One transparent cover is wanted for the tail of a combat robot. It must let a person pull the power link with two fingers, whichever way up the robot lies.

Datum: floor plate's top face, on the centre line; sizes in mm. The body is 700 wide outside, and a lid overhangs the tail at z 160. The steel frame behind is open from z 18 to 137.65 and has M6 threads at y ±100 and ±300, z 9 and 145.65.

The link's housing is 46.5 wide and 20.6 high, centred at y −155, z 124. Its pulling loop is 60.5 wide and ends 12.7 inside the cover's outer face. The link comes straight out to the rear. Expect knocks from rivals and 30 °C of temperature change.

I choose 6 mm polycarbonate because it is clear and bends under a blow where acrylic would crack. The router cuts its outline, window and holes in one job, with the film left on.

The sheet is 700 × 159.7 mm, which covers the full tail and leaves 0.3 mm under the lid. The link's window is 84 × 56 mm, centred at y −155, z 110. That gives nearly 12 mm on each side of the loop. It is set lower than the link on purpose: 32 mm stays free on one side of the housing for fingers, and the upper edge lines up with the frame's opening. Its corners have an 8 mm radius, which avoids a sharp start for a crack.

Eight 8 mm holes give the M6 screws 1 mm of play all round. Over the 600 mm between the outer screws, 30 °C moves the sheet about 1.2 mm, shared between both ends.

The model, in CadQuery:

```python
"""Rear pane, drawn flat as seen from behind.

X is the brief's y. Y is the height above the ground, so the floor plate's top face lies at Y = 37.
"""

import cadquery as cq

PLATE = 6.35  # quarter-inch stock for 6 mm plate
TYRE_R = 127
AXLE_Z = TYRE_R
BASE_W = 700
DECK = AXLE_Z - 90  # top face of the baseplate
BODY_H = 160
STRIP = 16
SILL = 18
WINDOW_R = 8
PANE, PANE_GAP = 6, 0.3
PANE_HOLE = 8
ROOF_Z = DECK + BODY_H
CEILING = ROOF_Z - PLATE
PLUGS_Y = 155
LINK_HOLE = (84, 56)
LINK_HOLE_Z = 147


def spaced(first, last, count):
    return [first + (last - first) * k / (count - 1) for k in range(count)]


REAR_SCREWS = [(y, z) for y in spaced(-300, 300, 4) for z in (DECK + SILL / 2, CEILING - STRIP / 2)]

link_hole = (
    cq.Workplane("XY")
    .center(-PLUGS_Y, LINK_HOLE_Z)
    .rect(*LINK_HOLE)
    .extrude(PANE)
    .edges("|Z")
    .fillet(WINDOW_R)
)

result = (
    cq.Workplane("XY")
    .center(0, DECK + (BODY_H - PANE_GAP) / 2)
    .rect(BASE_W, BODY_H - PANE_GAP)
    .extrude(PANE)
    .cut(link_hole)
    .workplane(origin=(0, 0, 0))
    .pushPoints(REAR_SCREWS)
    .circle(PANE_HOLE / 2)
    .cutThruAll()
)
```
